- This side member of a rocking neck yoke also serves as the lever that a drive rod moves.
- Datum: the rocking axis, level; x to the rear, z up.
- Hub: steel tube, 31.75 mm outside, on the axis, joined to this part for good.
- Deck: a steel plate whose underside lies 15.9 mm above the axis, also joined for good.
- Drive rod: a ball joint on an M10 bolt at x 167, z 0, bolted from the outer side.
- A 6.35 mm cross rod is fixed underneath at x -82, its top 6.8 mm below the axis.
- A 3 mm steel spring hanger is fixed to the inner face at x 80, from the deck down to 6 mm below the axis.
- Below, a fixed plate lies 33 mm under the axis, from 36 to 63 mm on each side of it. The yoke rocks 10° each way, 13° at most.
- Load: 800 N up or down at the rod.
- Inside a closed hide, damp. One per figure, 30 a year.

A single 12.7 mm S235 plate does both jobs, so no separate lever has to be aligned and welded on. It is laser-cut, and the rod's bolt hole is tapped M10.

The hub lies in a saddle open at the top, so hub, cheek and deck can be set together before welding. The top edge is straight and carries the deck.

Behind the hub the plate is 22.6 mm deep at its weakest, 38 mm from the axis. There the rod bends it with 800 N x 129 mm = 103 N m. Over 1,084 mm³ that is 95 MPa, before counting the deck's help. The boss under the hub reaches 26 mm down, so even at 13° it stays higher than the fixed plate. Ahead of it the lower edge rises to 6.8 mm below the axis, where the cross rod is welded.

The model, in CadQuery:

```python
"""Lever cheek, drawn flat: the rocking axis is the origin, x points to the rear and y up (the brief's z); the inner face lies on z = 0."""

import math
import cadquery as cq

LIFT_Z, LIFT_RANGE = 660, 10  # A1, across the shoulders
THICK = 12.7
SLIP = 0.3  # play of a cut hole round what is welded into it
BLOCK_H = 33.3
BUFFER_H = 15
THROW, CAM, PIN = 30, 15, 10
SPARE_SWING = 0.3  # by which each crank could pass the range
HUB_D = 31.75
LEVER_BOSS = 26
OVERRUN = 3
LIFT_BUFFER = 50
SEAT_Z = LIFT_Z - BLOCK_H
CHEEK_FOOT = SEAT_Z + BUFFER_H + LIFT_BUFFER * math.tan(math.radians(LIFT_RANGE + OVERRUN))  # the cheeks' lower edge; the other cheek's meets two rubber buffers, which stop the yoke at 13 degrees

lever_l = int(THROW / math.sin(math.radians(LIFT_RANGE + SPARE_SWING)))


def cheek(back):
    """A cheek of the yoke about the rocking axis: it carries the deck. Both cheeks share this lower edge, but only the other one has buffers under it."""
    top, stop = HUB_D / 2, CHEEK_FOOT - LIFT_Z
    rear = [(back, top), (back, -top), (LIFT_BUFFER + 20, -top)]
    corners = [(-130, top), *rear, (LIFT_BUFFER + 12, stop), (LIFT_BUFFER - 12, stop), (18, -LEVER_BOSS), (-18, -LEVER_BOSS), (12 - LIFT_BUFFER, stop), (-130, stop)]
    return (
        cq.Workplane("XY")
        .polyline(corners).close()
        .extrude(THICK)
        .edges("|Z").fillet(3)
        .faces(">Z").workplane(origin=(0, 0, 0))
        .pushPoints([(0, top)])
        .slot2D(2 * top + HUB_D + SLIP, HUB_D + SLIP, 90)  # saddle for the hub
        .cutThruAll()
    )


result = (
    cheek(lever_l + CAM)
    .faces(">Z").workplane(origin=(0, 0, 0))
    .pushPoints([(lever_l, 0)])
    .hole(PIN)
)
```
